We need the turning hub that guides the output of a leg exoskeleton's joint drive; 240 a year. Datum: the joint axis and the face where a steel spring disc seats, heights outward.

- Spring disc: 69.99 mm across, with a solid rim from radius 28. Six M4 screws on a 63 circle, the first at 30°, and a 3 mm dowel at 0° on the same circle come through it from below.
- Output arm: its rim ends at -6.
- Encoder ring: bore 73.02, from -4 to 0, glued on.
- Housing: bore 73.6 from +0.5 to +6, sealed with a 71 x 1.5 O-ring that keeps grease in.
- Crossed roller bearing: bore 50, from +6 to +19, clamped by an M50 x 1 ring nut 3.5 high.
- A gear cup with teeth 42.9 across must slide through from below.
- Fixed screw heads begin at +23.

Peak joint torque is 54 N m. The leg hangs on the bearing with about 60 N.

Everything here is round and has to run true, so I turn it from 7075-T6. Bearing seat, seal land, bore and thread are cut in one chucking, the spring's recess in the second.

The bore is 44.8, which leaves about 1 mm round the cup's teeth and a wall of 2.6 under the bearing. A shoulder from radius 25 to 28 backs the inner ring. The M50 x 1 thread starts 1.5 below the ring's top face, so the nut always reaches the ring before it runs out of thread.

Below the bearing a flange widens to 72.96 for the encoder ring. Its O-ring groove has a floor of 71, so the gap to the housing is 1.3 and the 1.5 cord is squeezed by 0.2. The spring centres in a 70 recess. The six M4 threads go right through the flange, 5.5 long, and the dowel's hole is reamed 0.02 under size for a press fit. The hub is anodised.

CAD program (build123d, mm):

```python
"""Output hub. Z runs outward along the joint's axis; the spring's seat, from which the brief gives its heights, is at z = 11 (HUB_Z)."""

import math
from dataclasses import dataclass
from build123d import *

HUB_Z = 11
BEARING_Z = 17
NUT_TOP = 33.5
SHAFT_TOP = 60.2
PIN_FIT = 0.02
SPRING_RADII = (12, 15.2, 17.8, 22.2, 24.8, 28)
OUTPUT_R = 31.5
UP = (0, 0, 1)
PITCH = {2.5: 0.45, 3: 0.5, 4: 0.7, 5: 0.8, 6: 1, 8: 1.25}
DRILL_POINTS = {"drill": 118, "tap": 140, "ream": 140}


def polar(r, angle, x=0):
    return x + r * math.cos(math.radians(angle)), r * math.sin(math.radians(angle))


def circle_of(d, count, first=0):
    return [polar(d / 2, first + 360 * k / count) for k in range(count)]


def level(points, z):
    return [(x, y, z) for x, y in points]


OUTPUT_BOLTS = circle_of(2 * OUTPUT_R, 6, 30)
CLOCK_PIN = [(OUTPUT_R, 0)]


@dataclass(frozen=True)
class Holes:
    """Like holes: their mouths, the way in, size and depth. kind: drill, flat, ream, tap, chamfer or seat (bored)."""
    at: list
    along: tuple
    d: float
    depth: float
    kind: str = "drill"
    blind: bool = False
    sink: float = 0  # diameter of the countersink or lead-in
    counterbore: tuple = ()

    @property
    def pitch(self):
        return PITCH[self.d] if self.kind == "tap" else 0

    @property
    def core(self):
        """A stock drill, which leaves a reamer 0.2 or 0.25."""
        if self.kind == "ream":
            return round(round(self.d, 1) - (0.25 if self.d > 13 else 0.2), 2)
        return round(self.d - self.pitch, 2)

    @property
    def drilled(self):
        return self.depth + (1 if self.kind == "ream" else 2 * self.pitch) * self.blind

    def profile(self):
        r, core = self.d / 2, self.core / 2
        mouth = [(self.sink / 2, 0), (r, self.sink / 2 - r)] if self.sink else [(r, 0)]
        if self.counterbore:
            mouth = [(self.counterbore[0] / 2, 0), (self.counterbore[0] / 2, self.counterbore[1]), (r, self.counterbore[1])]
        run_out = [(core, self.depth), (core, self.drilled)] if self.drilled > self.depth else []
        point = core / math.tan(math.radians(DRILL_POINTS[self.kind] / 2)) if self.blind and self.kind in DRILL_POINTS else 0
        return [(0, 0), *mouth, (r, self.depth), *run_out, (0, self.drilled + point)]


def turned(profile):
    """A solid of revolution about Z from (radius, z) corners."""
    with BuildPart() as part:
        with BuildSketch(Plane.XZ):
            with BuildLine():
                Polyline(*profile, close=True)
            make_face()
        revolve(axis=Axis.Z)
    return part.part


def drills(table):
    """What a table of holes takes away."""
    return [Plane(origin=at, z_dir=holes.along).location * turned(holes.profile()) for holes in table for at in holes.at]


def outline(corners):
    """A face through (x, y, corner radius)."""
    with BuildSketch() as sketch:
        with BuildLine():
            points = [c[:2] for c in corners]
            clockwise = sum(a[0] * b[1] - a[1] * b[0] for a, b in zip(points, points[1:] + points[:1])) < 0
            Polyline(*(points[::-1] if clockwise else points), close=True)
        make_face()
        for x, y, r in corners:
            if r:
                fillet(sketch.vertices().sort_by_distance((x, y, 0))[0], r)
    return sketch.sketch


def oblong(x0, x1, y0, y1, r=0):
    return outline([(x0, y0, r), (x1, y0, r), (x1, y1, r), (x0, y1, r)])


def slab(face, z0, z1, plane=Plane.XY):
    """A sketch extruded between two levels."""
    with BuildPart() as part:
        with BuildSketch(plane.offset(z0)):
            add(face)
        extrude(amount=z1 - z0)
    return part.part


SEAL_GROOVE = (35.5, 12.6, 14.75)  # radius, from, to
OUTPUT_HUB = [(35.3, 5.2), (36.2, 5.2), (36.48, 5.5), (36.48, SEAL_GROOVE[1]), SEAL_GROOVE[:2], SEAL_GROOVE[::2], (36.48, SEAL_GROOVE[2]), (36.48, 16), (36, 16.5), (28, 16.5),
              (28, BEARING_Z), (25, BEARING_Z), (25, NUT_TOP - 0.7), (24.3, NUT_TOP), (22.9, NUT_TOP), (22.4, NUT_TOP - 0.5), (22.4, HUB_Z + 0.5), (SPRING_RADII[-1], HUB_Z + 0.5), (SPRING_RADII[-1], HUB_Z), (35, HUB_Z), (35, 5.5)]
OUTPUT_HUB_HOLES = [Holes(level(OUTPUT_BOLTS, HUB_Z), UP, 4, 5.5, "tap"), Holes(level(CLOCK_PIN, HUB_Z), UP, 3 - PIN_FIT, 5.5, "ream", sink=3.6)]
profile = OUTPUT_HUB
holes = OUTPUT_HUB_HOLES
flat = ()

with BuildPart() as part:
    add(turned(profile))
    if flat:
        add(slab(oblong(flat[0], 10, -10, 10), flat[1], SHAFT_TOP), mode=Mode.SUBTRACT)
    add(drills(holes), mode=Mode.SUBTRACT)

result = part.part
```
